- Job: passes a coil spring's push to the swinging cradle that holds a small robot's drive wheels.
- Datum: the spring's lower end (z = 0) and the rear face of the cradle's web (y = 0), on the robot's middle plane.
- The web is 6 mm thick and runs from z = -7 to +21. It has two M4 threads at x = ±13, z = 13, reached from behind.
- The spring is 15 mm outside and 12 inside, standing on the axis y = 16. A fixed 6 mm bolt runs down through it and on to a 10 mm head whose top is at z = -15.5.
- The cradle pivots 108 mm ahead of the web's face, at z = -3. It swings 9.3° up and 5.5° down, and at the lower end this part must land on the bolt's head.
- Spring force: 30 N at rest, 63 N at the top.
- Indoors, dusty. 1,000 a year.

The part joins a vertical face to a horizontal one, so a bent angle does it: 3 mm mild steel, laser cut, bent once and zinc plated. It needs no tool of its own.

The level leg is 27 mm long and 38 mm wide. Under 63 N the bend sees 63 x 16 / (38 x 3² / 6) = 18 MPa, so 3 mm is ample. The inside radius is 4 mm and ends 7 mm from the web. The spring's edge starts at 8.5 mm and therefore stands on flat metal.

As the cradle swings, the bolt moves outward in the seat by up to about 2 mm. A round hole would bind. The hole is a slot, 10 x 6.6 mm, set 1.2 mm outward of the bolt's axis. It is still narrow enough for the 10 mm head to catch the leg as the lower stop.

The upright leg is 23 mm high and has two 4.5 mm holes for the M4 screws.

CAD program (CadQuery, mm):

```python
"""Spring seat. An angle on the cradle's back; its origin is its heel, 3 mm below the spring's lower end, which is the datum's z = 0."""

import cadquery as cq

SIDES = (1, -1)
CLEAR = {3: 3.4, 4: 4.5, 5: 5.5, 6: 6.2}  # clearance holes for screws
PLATE_T = 3
BRACKET_T = 2
CRADLE_T = 6
BEND_R = {PLATE_T: 4, BRACKET_T: 2, CRADLE_T: 9}
WHEEL_D = 96
AXLE_Z = WHEEL_D / 2
CRADLE_BACK = 38
CRADLE_H = 28
SPRING_Y, SEAT_Z, SEAT_W, SEAT_SCREWS = 54, 38, 38, [(s * 13, 54) for s in SIDES]

bolt, top = SPRING_Y - CRADLE_BACK, AXLE_Z + CRADLE_H / 2 - 1 - SEAT_Z
bend = BEND_R[PLATE_T] + PLATE_T

seat = (
    cq.Workplane("YZ")
    .moveTo(0, top)
    .lineTo(0, bend)
    .tangentArcPoint((bend, 0), relative=False)
    .lineTo(bolt + 11, 0)
    .lineTo(bolt + 11, PLATE_T)
    .lineTo(bend, PLATE_T)
    .tangentArcPoint((PLATE_T, bend), relative=False)
    .lineTo(PLATE_T, top)
    .close()
    .extrude(SEAT_W / 2, both=True)
)
slot = cq.Workplane("XY").center(0, bolt + 1.2).slot2D(10, 6.6, 90).extrude(PLATE_T)
screws = (
    cq.Workplane("XZ")
    .pushPoints([(x, z - SEAT_Z) for x, z in SEAT_SCREWS])
    .circle(CLEAR[4] / 2)
    .extrude(-PLATE_T)
)

result = seat.cut(slot).cut(screws)
```
